- This part carries the pivots of a robot gripper's two fingers, for objects up to 5 kg.
- Datum: the wrist flange's axis, at its face; x across, y forward. The links swing on the part's upper face, z 0, which lies 14 below that axis.
- Palm block on the upper face: x ±30, y 0 to 10. M4 screws come down through it at (±23, 5). A step on it, 29.4 wide and 10 long, reaches 6 below z 0 in the middle.
- Pivots: shoulder screws with a 6 mm shoulder and an M5 thread 9.5 long, at (±15, 54) and (±37, 32). A lid also holds the tops of the first pair.
- When the gripper closes on an object 100 mm wide, each outer pivot gets up to 280 N in the plane of x and y, 10 mm above the face.
- Sand and dust; two a year.

The outer pivots stand free at their tops, so this plate must hold them upright: 280 N × 10 mm = 2.8 N m at each thread. That asks for thread length. The plate is 8 mm thick, 1.6 times the M5's diameter, and the screws' ends stand 1.5 mm out below, where nothing is in the way.

6061-T6 is laser-cut, then drilled and tapped, and anodised against wear by sand.

The outline follows the pivots, with at least 10 mm from each one's centre to the edge. It narrows from 94 mm across the outer pivots to 60 mm at the palm block, the block's own width.

A notch at the rear, 30 mm wide and 16 deep, lets the block's step through with 0.3 mm on each side. The step is too loose to keep the plate from shifting sideways: the M4 screws have only 0.25 mm of play in the block's 4.5 mm holes. Their clamping holds the plate. Two M4 threads beside it take the block's screws.

The model, in CadQuery:

```python
"""Palm plate; z = 0 on its lower face, so the brief's z 0 is z = 8 here."""

import cadquery as cq

BOTH = (1, -1)

GEAR_MODULE = 1.5
CRANK_TEETH = 20
CRANK_X = GEAR_MODULE * CRANK_TEETH / 2
CRANK_Y = 54
IDLER_OFFSET = 22
PALM_T = 8
PALM_SCREWS = [(23, 5), (-23, 5)]


def mirrored(half):
    """An outline from its half with u > 0."""
    return half + [(-c[0], *c[1:]) for c in reversed(half)]


def finger_pivots():
    return [(s * x, y) for s in BOTH for x, y in ((CRANK_X, CRANK_Y), (CRANK_X + IDLER_OFFSET, CRANK_Y - IDLER_OFFSET))]


def make_palm_plate():
    corners = mirrored([(15, 16, 2), (15, 0, 1), (30, 0, 2), (47, 24, 8), (47, 40, 8), (24, 64, 8)])
    plate = cq.Workplane("XY").polyline([c[:2] for c in corners]).close().extrude(PALM_T)
    for x, y, radius in corners:
        corner = cq.selectors.NearestToPointSelector((x, y, PALM_T / 2))
        plate = plate.edges("|Z").edges(corner).fillet(radius)
    return (
        plate.faces(">Z")
        .workplane(origin=(0, 0, 0))
        .pushPoints(finger_pivots())
        .hole(5)
        .faces(">Z")
        .workplane(origin=(0, 0, 0))
        .pushPoints(PALM_SCREWS)
        .hole(4)
    )


result = make_palm_plate()
```
